Please design the pinion on the motor of a robot's last axis. Motor peak torque is 15 N m, reversing, and top speed 5,000 rpm; the gear case is greased.

All distances start at the motor's mounting face. Its shaft is 19 across, from a shoulder at 6 to its end at 34, with a 6 mm key whose top is 12 from the axis and an M6 thread in the end. The mating gear has 60 teeth of module 1.5, standing from 24 to 36, on an axis 75 away. The next gear on that axis, 105 across, starts at 39, so anything wider than 45 must end before it. The pinion goes in with the motor, through a 74 mm opening. One per robot, 600 robots a year.

With 75 mm between axes and 60 teeth on the mate, the pinion gets 75 × 2 / 1.5 − 60 = 40 teeth. Its tips are 63 across and pass the 74 mm opening.

The teeth run from 23 to 37. That is 1 mm more than the mate on either side, so small errors in axial position cost no contact, and it leaves 2 mm to the next gear. Tooth force is 15 / 0.03 = 500 N.

A plain 32 mm hub carries the pinion back to the shaft's shoulder at 6. The front face lies 3 mm beyond the shaft's end, so a washer and M6 screw clamp the pinion against the shoulder. The key carries the torque.

I make it from 16MnCr5: turned, hobbed and case-hardened, then the 19 mm bore is ground so that the teeth run true. Lapping with the mating gear finishes the flanks.

CAD program (CadQuery, mm):

```python
"""Twist pinion."""

import math
import cadquery as cq

LEAD = 0.5                  # lead-in chamfer

WRIST_SHAFT = (19, 6)       # diameter, and the level where the pinion starts
WRIST_KEY = (6, 12)
WRIST_MODULE, WRIST_PINION = 1.5, 40
WRIST_PLAY = 0.08
HUB_D = 32
START, END = 23, 37         # of the teeth


def polar(radius, angle):
    return (radius * math.cos(math.radians(angle)), radius * math.sin(math.radians(angle)))


def gap_side(module, teeth, play, heights=(-1.25, -0.6, 0, 0.6, 1.2)):
    """Points (radius, half angle of the gap) up an involute flank of 20 degrees."""
    pitch = module * teeth / 2
    base = pitch * math.cos(math.radians(20))

    def involute(r):
        a = math.acos(min(base / r, 1))
        return math.tan(a) - a

    half = (math.pi * module / 2 + play) / (2 * pitch) - involute(pitch)
    radii = [pitch + h * module for h in heights]
    return [(r, math.degrees(half + involute(r))) for r in radii]


def spur_gaps(module, teeth, start, end, play):
    flank = gap_side(module, teeth, play)
    left, right = ([polar(r, s * a) for r, a in flank] for s in (1, -1))
    # One gap between teeth, about +x.
    gap = (
        cq.Workplane("XY", origin=(0, 0, start))
        .spline(right)
        .lineTo(*left[-1])
        .spline(left[-2::-1], includeCurrent=True)
        .close()
        .extrude(end - start)
    )
    return cq.Compound.makeCompound(
        [gap.rotate((0, 0, 0), (0, 0, 1), (k + 0.5) * 360 / teeth).val() for k in range(teeth)]
    )


def tip_d(module, teeth):
    return module * (teeth + 2)


def make_twist_pinion():
    bore, bottom = WRIST_SHAFT
    hub = (
        cq.Workplane("XY", origin=(0, 0, bottom))
        .circle(HUB_D / 2)
        .extrude(START - bottom)
        .faces("<Z").edges().chamfer(LEAD)
    )
    rim = (
        cq.Workplane("XY", origin=(0, 0, START))
        .circle(tip_d(WRIST_MODULE, WRIST_PINION) / 2)
        .extrude(END - START)
        .edges("%CIRCLE").chamfer(LEAD)
    )
    keyway = cq.Workplane("XY").box(WRIST_KEY[1] + 0.3, WRIST_KEY[0], END + 5, centered=(False, True, False))
    return (
        hub.union(rim)
        .faces(">Z").workplane().hole(bore)
        .edges(cq.selectors.RadiusNthSelector(0)).chamfer(LEAD)
        .cut(keyway)
        .cut(cq.Workplane(obj=spur_gaps(WRIST_MODULE, WRIST_PINION, START - 1, END + 1, WRIST_PLAY)))
    )


result = make_twist_pinion()
```
